This is the foot of a free-standing ride platform that weighs 135 kg and may not be bolted to the floor; a 200 kg rider, up to 160 mm off centre, is pushed sideways with 400 N at 1,395 mm above the floor, and the whole must stay inside a 1.2 m circle. Measured from the centre, three beams 100 mm wide lie on it with their middle lines at 280 mm, 120 degrees apart, and their outer corners reach 498 mm; each is held from above by three M10 screws, on the middle line at 0 and 190 mm either way, which reach 9 mm below the beam. Three M10 lifting eyes stand at 424 mm, square to the beams' middles, and an M6 earth screw at 60 mm across and 355 mm out; 60 are needed a year, for indoor use.

Weight and width keep the platform upright, so plain S235 plate suits better than anything light. A diameter of 1,000 mm just takes in the frame's corners at 498 mm. About that rim, machine and rider resist tipping with 135 × 9.81 × 0.5 + 200 × 9.81 × 0.34 = 1,330 N m, against 400 × 1.395 = 560 N m.

At 10 mm thick the disc weighs 62 kg, and the M10 screws get 9 mm of thread without touching the floor. All thirteen holes are tapped straight into the plate, so nothing needs a nut underneath.

The outline is laser cut. The holes are drilled with the frame's template, so that disc and frame match. Both rims have a 0.5 mm chamfer, for hands and because powder coat thins on a sharp edge. The threads are masked, and so is a 20 mm spot on the top face round the earth hole and round each of the nine frame holes: the earth wire needs bare metal under its screw, and the frame is earthed through the bare ends of the sleeves round its screws, which stand on the disc.

CAD program (CadQuery, mm):

```python
"""Base disc."""

import cadquery as cq

FRAME_M = 10
EARTH_M = 6
PLATE_EDGE = 0.5  # the chamfer on both rims of the laser-cut plates, for hands and for the powder coat
THIRDS = (0, 120, 240)
DISC_D, DISC_T = 1000, 10
BEAM_AT = 280  # from the centre to a beam's middle line
FRAME_SCREW_X = (-190, 0, 190)  # the screws take 9 of the disc's 10, and stay off the floor
EYE_R = 424
EARTH_AT = (60, 355)


def turned(x, y, angle):
    return (cq.Location((0, 0, 0), (0, 0, 1), angle) * cq.Location((x, y, 0))).toTuple()[0][:2]


DISC_HOLES = [turned(x, y, a) for a in THIRDS for x, y in [*[(x, BEAM_AT) for x in FRAME_SCREW_X], (0, EYE_R)]]

top = cq.Workplane("XY", origin=(0, 0, DISC_T))

result = (
    cq.Workplane("XY")
    .circle(DISC_D / 2)
    .extrude(DISC_T)
    .edges("%CIRCLE")
    .chamfer(PLATE_EDGE)
    .copyWorkplane(top)
    .pushPoints(DISC_HOLES)
    .hole(FRAME_M)  # tapped
    .copyWorkplane(top)
    .pushPoints([EARTH_AT])
    .hole(EARTH_M)  # tapped
)
```
